Please design the screw cap that closes a clear copolyester bottle neck and keeps culture medium in when the bottle lies down. All heights are from the skirt's lower edge, cap closed.

The neck's rim is at 23.5 mm, 33.6 mm across outside. Its bore is 29.0 ±0.08 mm from 0.8 mm below the rim and narrows by 0.5 degrees a side; a 20 degree lead opens it above that. The thread is 38-430, crest 37.2 mm, 4.23 mm pitch, one start, right hand, between 1 and 12 mm, and must let go after two turns. The cap must also fit 38-430 necks of this bore whose shoulder is 24 mm under the rim.

Wet gloves close it with up to 3.1 N m, which pulls it down with 340 N. No adhesive, metal or rubber may touch the medium. It is gamma sterilised and serves from -40 to 50 °C. We need a million a year.

With rubber ruled out, the cap itself has to be the seal. I mould it in one piece in medical high-density polyethylene, which is flexible enough for a plug that springs and stands both the cold and the gamma rays. Medical polypropylene would spring too, but it turns brittle near 0 °C, 40 degrees above the coldest service, and gamma rays make that worse, so a cap of it could crack in the cold. Polyethylene shrinks by about 2% as it cools in the mould, so the mould is cut larger by that much.

The plug hangs from the roof, 0.9 mm thick at its root and 28.8 mm across, so it clears the bore. Only a bead near its free end touches, at 29.3 mm, 0.34 mm larger than the bore there. With +0.10/-0.06 on the bead, at least 0.20 mm remains. A 20 degree lead below it matches the mouth's.

A ring 0.9 mm wide stops on the rim and takes the 340 N at 3.8 MPa, well under the 25 MPa or so at which the polyethylene yields. The skirt reaches 23.5 mm below it, so it clears the 24 mm shoulder of other necks.

Outside, the cap is 42.2 mm across with 1 degree of draft. Sixty-four flutes, about 0.4 mm deep, give wet gloves a hold and run out at the top so that the mould draws. The gate sits on a 4 mm flat in the crown, and the core unscrews.

The part in CadQuery (millimetres):

```python
"""Cap, moulded in medical high-density polyethylene."""

import cadquery as cq
from math import atan2, cos, radians, sin, tan

HEIGHT = 175
DRAFT = 1
TAPER = tan(radians(DRAFT))
CAP_Z = 145.5
CAP_D, CAP_H, CAP_EDGE_R, CROWN = 42.2, HEIGHT - CAP_Z, 2, 2
BAND_H, BAND_STEP = 10, 0.15
FLUTES, FLUTE_W, FLUTE_DEPTH, FLUTE_R = 64, 1.1, 0.55, 0.3
PAD_D = 4  # flat for the gate
CAP_TOP_T, ROOF_H, ROOF_R, MOUTH_LEAD = 2, 26, 0.3, 0.8
SEAT_H, SEAT_D, SEAT_W = 23.5, 31.8, 0.9  # a ring under the roof stops on the rim, within the 24 of a 38-430 neck
RIM_Z = CAP_Z + SEAT_H
BORE, LEAD_H, LEAD_ANGLE = 29, 0.8, 20  # mouth and plug have the same lead
LEAD = LEAD_H * tan(radians(LEAD_ANGLE))
THREAD_D, MINOR_D, PITCH, TURNS = 37.5, 35.2, 4.23, 2
RIDGE_W = 2.5  # the plain length takes in the ridge's own width, which adds no turn
THREAD_TOP = RIM_Z - 11.5
THREAD_END = THREAD_TOP - TURNS * PITCH - RIDGE_W
CAP_THREAD_FROM, CAP_THREAD_TO = THREAD_END - CAP_Z, THREAD_TOP + 1 - CAP_Z
PLUG_D, PLUG_T, PLUG_TIP_T = 28.8, 0.9, 0.5
BEAD_D, BEAD_W, BEAD_DEPTH = BORE + 0.3, 0.4, 3.2  # depth: of its lower edge, under the rim

eave_h = CAP_H - CROWN
band = CAP_D / 2 - BAND_H * TAPER
grip = band - BAND_STEP
eave = grip - (eave_h - BAND_H) * TAPER
root, minor = THREAD_D / 2, MINOR_D / 2
channel = minor - (ROOF_H - CAP_THREAD_TO) * TAPER
seat_in, seat_out, spread = (SEAT_D - SEAT_W) / 2, (SEAT_D + SEAT_W) / 2, (ROOF_H - SEAT_H) * TAPER
plug, bead, bead_h = PLUG_D / 2, BEAD_D / 2, SEAT_H - BEAD_DEPTH
well = plug - PLUG_T

# the ceiling arc leaves the flat under the gate tangentially
ceiling_h = CAP_H - CAP_TOP_T
ceiling_run = well - PAD_D / 2
half_angle = atan2(ceiling_h - ROOF_H, ceiling_run)
ceiling_r = ceiling_run / sin(2 * half_angle)
ceiling_mid = (PAD_D / 2 + ceiling_r * sin(half_angle), ceiling_h - ceiling_r * (1 - cos(half_angle)))

outline = (
    cq.Workplane("XY")
    .moveTo(0, CAP_H)
    .lineTo(PAD_D / 2, CAP_H)
    .tangentArcPoint((eave, eave_h), relative=False)  # crown
    .polyline([
        (grip, BAND_H), (band, BAND_H), (CAP_D / 2, 0),  # skirt
        (root + MOUTH_LEAD, 0), (root + CAP_THREAD_FROM * TAPER, MOUTH_LEAD),  # lead-in
        (root, CAP_THREAD_FROM), (root, CAP_THREAD_TO), (minor, CAP_THREAD_TO + root - minor), (channel, ROOF_H),  # thread
        (seat_out + spread, ROOF_H), (seat_out, SEAT_H), (seat_in, SEAT_H), (seat_in - spread, ROOF_H),  # seat ring
        (plug, ROOF_H), (plug, bead_h + BEAD_W + LEAD_H), (bead, bead_h + BEAD_W), (bead, bead_h),  # plug and bead
        (bead - LEAD, bead_h - LEAD_H), (bead - LEAD - PLUG_TIP_T, bead_h - LEAD_H), (well, ROOF_H),  # lead and inside
    ], includeCurrent=True)
    .threePointArc(ceiling_mid, (PAD_D / 2, ceiling_h))
    .lineTo(0, ceiling_h)
    .close()
)
section = (
    cq.Sketch()
    .face(outline.val())
    .vertices(cq.selectors.BoxSelector((0, ROOF_H - 0.01, -1), (CAP_D, ROOF_H + 0.01, 1)))
    .fillet(ROOF_R)
    .reset()
    .vertices(cq.selectors.NearestToPointSelector((eave, eave_h, 0)))
    .fillet(CAP_EDGE_R)
    .reset()
)
cap = cq.Workplane("XZ").placeSketch(section).revolve(360, (0, 0, 0), (0, 1, 0))

# V-shaped flutes, open at the top, lean in with the skirt
vee = (
    cq.Sketch()
    .polygon([(-FLUTE_DEPTH, 0), (FLUTE_DEPTH, -FLUTE_W), (FLUTE_DEPTH, FLUTE_W), (-FLUTE_DEPTH, 0)])
    .vertices("<X")
    .fillet(FLUTE_R)
    .reset()
)
flute_h = CAP_H - BAND_H
flute = cq.Solid.extrudeLinear(vee.faces().val(), cq.Vector(-TAPER * flute_h, 0, flute_h))
flutes = (
    cq.Workplane("XY", origin=(0, 0, BAND_H))
    .polarArray(grip, 0, 360, FLUTES)
    .eachpoint(lambda loc: flute.moved(loc), True)
)

result = cap.cut(flutes)
```
